- Lower cover for one side of a robot arm's shoulder. It keeps fingers from a belt drive.
- Datum: the body's vertical turning axis at shoulder height; x forward, y toward this side, z up.
- Frame: underside at z −58, with M4 threads at (−75, 72) and (135, 68). Its front edge, at x 174 and z −46, runs out to y 78.
- Upper cover: its rim meets this one at z 0. The opposite lower cover meets it at y 0.
- Belt drive: a 45 mm pulley at x 120 and a smaller one at x −67, both out to y 108.
- Arm: 106 mm wide, swings down through the front about x 120.
- Ring of 120 mm diameter under the frame, round the turning axis.
- Indoor use, knocks by hand only. Comes off for service.
- 600 a year.

A large, curved, lightly loaded shell at 600 a year suits a mould. I use ABS with a 2.5 mm wall and 1° of draft, moulded rim down.

The side stands at y 112.5 at the rim, which leaves about 1.6 mm inside beside the pulley. The front is a drum shape round the shoulder axis, and the rear runs back past the frame in a flatter box with a rounded end.

The frame's front edge sets the drum's size: it runs out to y 78 and stands √(54² + 46²) = 70.9 mm from the shoulder axis. `SHELL_DISC_EDGE_R` is 74 mm, which gives an inside radius of 71.9 mm at y 78 and leaves 1 mm. With 72.5 mm the inside radius there would be 70.8 mm, and the drum would foul the edge by 0.1 mm. The other two shoulder covers need the same 74 mm to stay flush, and I have asked their designers for it.

Two openings are needed. The arm's is about 113 mm wide over both lower covers, at least 3 mm clear on each side. The ring's has a radius of 62.3 mm, 2.3 mm clear.

Two bosses stand on the frame's underside. Their wells take the M4 heads from below on floors 3 mm thick, so the cover comes off with two screws. The rim stops 0.2 mm short of z 0 to leave a seam.

The part in build123d (millimetres):

```python
"""Far shoulder cover, built rim down and on -y; a half turn about x brings it to the brief's axes."""

import math
from functools import cache
from build123d import *

SHOULDER_AHEAD = 120
NEAR, FAR = -1, 1
SIDES = (NEAR, FAR)
DRAFT, PIN_DRAFT = 1, 0.6
COVER_WALL = 2.5
CLEARANCE = {2: 2.4, 2.5: 2.9, 3: 3.4, 4: 4.5, 5: 5.5, 6: 6.6, 8: 9, 10: 11}
RING_D = 120
FRAME_BOTTOM = -58
SHELL_Y, SHELL_FLAT, SHELL_RAIL_Y, SHELL_HEIGHT = 112.5, 46, 89, 63
SHELL_DISC_R, SHELL_DISC_EDGE_R, SHELL_SLOT_Y = 75, 74, 56.5  # the edge radius clears the frame's front edge
SHELL_REAR, SHELL_REAR_R, SHELL_REAR_DRAFT, SHELL_SIDE_REAR = -156, 310, 10, -129
SHELL_CREASE, SHELL_CROWN_SLOPE = -96, 7
SHELL_SLOT_X = {1: 40, -1: 70}  # upper, lower
SHELL_SEAM, SHELL_CORNER_ANGLE = 0.4, 30
SHELL_SCREWS = [(-75, 72), (135, 68)]  # under the frame


def across(side, y, x=0, z=0):
    """A place on one side of a link, with its z pointing outward."""
    return Pos(x, side * y, z) * Rot(-90 * side, 0, 0)


def outline(points):
    """Corners (r, z) of a turned section; a third number chamfers its corner."""
    corners = []
    for k, point in enumerate(points):
        for r, z, *_ in (points[k - 1], points[(k + 1) % len(points)]) if len(point) > 2 else ():
            step = point[2] / math.hypot(r - point[0], z - point[1])
            corners.append((point[0] + (r - point[0]) * step, point[1] + (z - point[1]) * step))
        if len(point) == 2:
            corners.append(point)
    return corners


def turned(points, mode=Mode.ADD):
    """A section revolved about z."""
    section = Face(Wire.make_polygon([(r, 0, z) for r, z in outline(points)]))
    return BasePartObject(Solid.revolve(section, 360, Axis.Z), mode=mode)


def cylinder(diameter, z0, z1, bore=0, edge=0.0, mode=Mode.ADD):
    """A cylinder or tube between two heights; edge chamfers its rims."""
    corners = [(bore / 2, z0), (diameter / 2, z0), (diameter / 2, z1), (bore / 2, z1)]
    return turned([(r, z, edge) if r and edge else (r, z) for r, z in corners], mode)


def peg(diameter, z0, z1, mode=Mode.ADD, draft=DRAFT):
    """A moulded post from z0, where its diameter holds, widening by its draft toward z1."""
    flare = abs(z1 - z0) * math.tan(math.radians(draft))
    return turned([(0, z0), (diameter / 2, z0), (diameter / 2 + flare, z1), (0, z1)], mode)


@cache
def shell_hull(inset):
    """The upper half of the shoulder's outside, or with inset the room in it."""
    lean = math.tan(math.radians(DRAFT))
    flat_y, low = SHELL_Y - SHELL_FLAT * lean, -10 - inset
    with BuildPart() as rails:
        with BuildSketch(Plane.YZ.offset(SHOULDER_AHEAD)) as section:
            half = [(SHELL_Y - (low - 5) * lean, low - 5), (flat_y, SHELL_FLAT), (SHELL_RAIL_Y, SHELL_HEIGHT)]
            Polygon(*half, *[(-y, z) for y, z in half[::-1]], align=None)
            if inset:
                offset(amount=-inset, kind=Kind.INTERSECTION)
            fillet(section.vertices().group_by(Axis.Y)[-1], 12 - inset)
        extrude(amount=SHELL_REAR - SHOULDER_AHEAD - 5)
        with Locations((SHELL_REAR + SHELL_REAR_R, 0)):
            add(shell_tail(inset), mode=Mode.INTERSECT)
        for side in SIDES:
            corner = Pos(SHELL_SIDE_REAR, side * SHELL_Y) * Rot(0, 0, -side * SHELL_CORNER_ANGLE) * Rot(0, SHELL_REAR_DRAFT - 90, 0)
            split(bisect_by=Plane(corner).offset(-inset), keep=Keep.BOTTOM)
    with BuildPart() as part:
        with BuildSketch(Plane.XY) as disc:
            run = (SHELL_DISC_EDGE_R - SHELL_FLAT) / (flat_y - SHELL_RAIL_Y)
            half = [(SHELL_FLAT - 6 * run, flat_y + 6), (SHELL_DISC_EDGE_R, SHELL_RAIL_Y), (SHELL_DISC_R + 0.5, SHELL_SLOT_Y - 6.5)]
            corners = [*half, *[(r, -y) for r, y in half[::-1]]]
            Polygon(*corners, *[(-r, y) for r, y in corners[::-1]], align=None)
            if inset:
                offset(amount=-inset, kind=Kind.INTERSECTION)
            fillet([v for v in disc.vertices() if abs(abs(v.Y) - SHELL_RAIL_Y) < 5], 7 - inset)
            split(bisect_by=Plane.YZ)
        drum = revolve(axis=Axis.Y, mode=Mode.PRIVATE)
        add(drum.moved(Pos(SHOULDER_AHEAD, 0, 0)))
        for side in SIDES:
            split(bisect_by=Plane(across(side, SHELL_Y) * Rot(side * DRAFT, 0, 0)).offset(-inset), keep=Keep.BOTTOM)
        add(rails.part)
        split(bisect_by=Plane.XY.offset(low / 4))
    return part.part


def shell_tail(inset):
    """The rounded rear of the shoulder, with its sloping crown."""
    back, slope = math.tan(math.radians(SHELL_REAR_DRAFT)), math.tan(math.radians(SHELL_CROWN_SLOPE))
    crease = SHELL_REAR_R + SHELL_REAR - SHELL_CREASE
    edge = (SHELL_HEIGHT - slope * (SHELL_REAR_R - crease)) / (1 - slope * back)
    with BuildPart() as part:
        with BuildSketch(Plane.XZ) as section:
            half = [(SHELL_REAR_R + 30 * back, -30), (SHELL_REAR_R - edge * back, edge), (crease - 50, SHELL_HEIGHT + 50 * slope)]
            Polygon(*half, *[(-r, z) for r, z in half[::-1]], align=None)
            if inset:
                offset(amount=-inset, kind=Kind.INTERSECTION)
            fillet(section.vertices().group_by(Axis.Y)[1], 9 - inset)
            split(bisect_by=Plane.YZ)
        revolve(axis=Axis.Z)
    return part.part


def shell_slot(half):
    """The opening for the upper arm; half is 1 above the seam and -1 below it."""
    with BuildPart() as part:
        with BuildSketch(Plane.XY.offset(-20)):
            with Locations((SHELL_SLOT_X[half], 0)):
                RectangleRounded(2 * SHOULDER_AHEAD, 2 * SHELL_SLOT_Y - 1, 3, align=(Align.MIN, Align.CENTER))
            if half < 0:
                Circle(RING_D / 2 + 1.5)
        extrude(amount=SHELL_DISC_R + 40, taper=-PIN_DRAFT)
    return part.part


def shell_half(half):
    with BuildPart() as part:
        add(shell_hull(0))
        add(shell_hull(COVER_WALL), mode=Mode.SUBTRACT)
        add(shell_slot(half), mode=Mode.SUBTRACT)
        split(bisect_by=Plane.XY.offset(SHELL_SEAM / 2))
    return part.part


def shell_wells(side):
    """The screws' wells in a lower cover, which is built rim down"""
    with BuildPart() as part:
        with Locations(*[(x, side * y, -FRAME_BOTTOM) for x, y in SHELL_SCREWS]):
            peg(9, 3, 40)
            cylinder(CLEARANCE[4], 0, 3)
    return part.part


side = NEAR

with BuildPart() as bosses:
    with Locations(*[(x, side * y, -FRAME_BOTTOM) for x, y in SHELL_SCREWS]):
        peg(13.5, 0, 30)
    add(shell_hull(COVER_WALL / 2), mode=Mode.INTERSECT)
with BuildPart() as part:
    add(shell_half(-1))
    split(bisect_by=Plane(across(side, SHELL_SEAM / 2) * Rot(-side * DRAFT / 2, 0, 0)).offset(0.7))  # two halves
    add(bosses.part)
    add(shell_wells(side), mode=Mode.SUBTRACT)

result = part.part
```
